This is the rear half of a piston in a 10 mm air cylinder; it carries a guide ring and a bumper, and shuts in a magnet that outside switches must sense. From the datum, its rear end, where a 4.2 mm head on the rod's 2.96 mm tail bears, the bumper (9 mm outside, gripping with a 5.3 mm bore 0.9 mm long, then recessed to 6.4) seats at 1.3 mm, the guide ring (8.2 mm inside, 9.95 outside, 1.8 wide) is centred at 3.15 mm, and the front half's nose, 4.5 mm across at its end, butts at 5 mm. The rod's head pulls with up to 160 N, by estimate, as the load stops going out at 750 mm/s, the bumper stops 0.037 J at each return, the moving mass should be small, and 20,000 are needed a year.

Aluminium is light and doesn't draw the magnet's field away from the switches. The piece is turned from bar, with the ring's groove and the 3 mm bore in one chucking, so that the guide ring runs true to the rod.

The flanges are 9.7 mm across, 0.15 a side clear of the bore, so that only the guide ring touches. Its groove has an 8.2 mm root, on which the ring lies, and is 2 mm wide for a ring of 1.8. That leaves 0.85 mm of flange on each side.

The hub is 5.4 mm across, 0.1 more than the bumper's bore, with a 6.1 mm lip at its end; the bumper snaps over it and stays on without glue. The rod's head bears on the hub outside the bore's chamfer, on about 5 mm², so 160 N makes about 30 MPa. The front face is plain, since the other half centres the magnet.

CAD program (FreeCAD, mm):

```python
"""Rear piston."""

import FreeCAD as App
import Part
from FreeCAD import Vector

BREAK = 0.15  # chamfer of the broken edges
BORE = 10
TAIL_D = 3
PISTON_D, FLANGE_L = 9.7, 0.85
HUB_D, HUB_L, HUB_LIP_D, HUB_LIP_L = 5.4, 1.3, 6.1, 0.4  # holds a bumper
PISTON_GROOVE_W = 2
WEAR_ROOT = 8.2
HALF_L = HUB_L + 2 * FLANGE_L + PISTON_GROOVE_W  # a piston half, up to the magnet


def half_section(*corners):
    """The section of a round piece, from its corners as (diameter, z)."""
    points = [Vector(d / 2, 0, z) for d, z in corners]
    return Part.Face(Part.makePolygon(points + points[:1]))


def groove(d, root, z, width):
    """The section of a square groove about z."""
    return half_section((root, z - width / 2), (d, z - width / 2), (d, z + width / 2), (root, z + width / 2))


def revolve(section):
    """The round piece of a section, about the z axis."""
    return section.revolve(Vector(0, 0, 0), Vector(0, 0, 1), 360)


PISTON_HUB = [(HUB_LIP_D - 2 * BREAK, 0), (HUB_LIP_D, BREAK), (HUB_LIP_D, HUB_L), (PISTON_D - 2 * BREAK, HUB_L), (PISTON_D, HUB_L + BREAK), (PISTON_D, HALF_L)]
PISTON_GROOVE_Z = HUB_L + FLANGE_L + PISTON_GROOVE_W / 2

half = revolve(half_section((TAIL_D + 2 * BREAK, 0), *PISTON_HUB, (TAIL_D, HALF_L), (TAIL_D, BREAK)))
half = half.cut(revolve(groove(PISTON_D, HUB_D, (HUB_LIP_L + HUB_L) / 2, HUB_L - HUB_LIP_L)))
half = half.cut(revolve(groove(BORE, WEAR_ROOT, PISTON_GROOVE_Z, PISTON_GROOVE_W)))

result = half.removeSplitter()
Part.show(result)
```
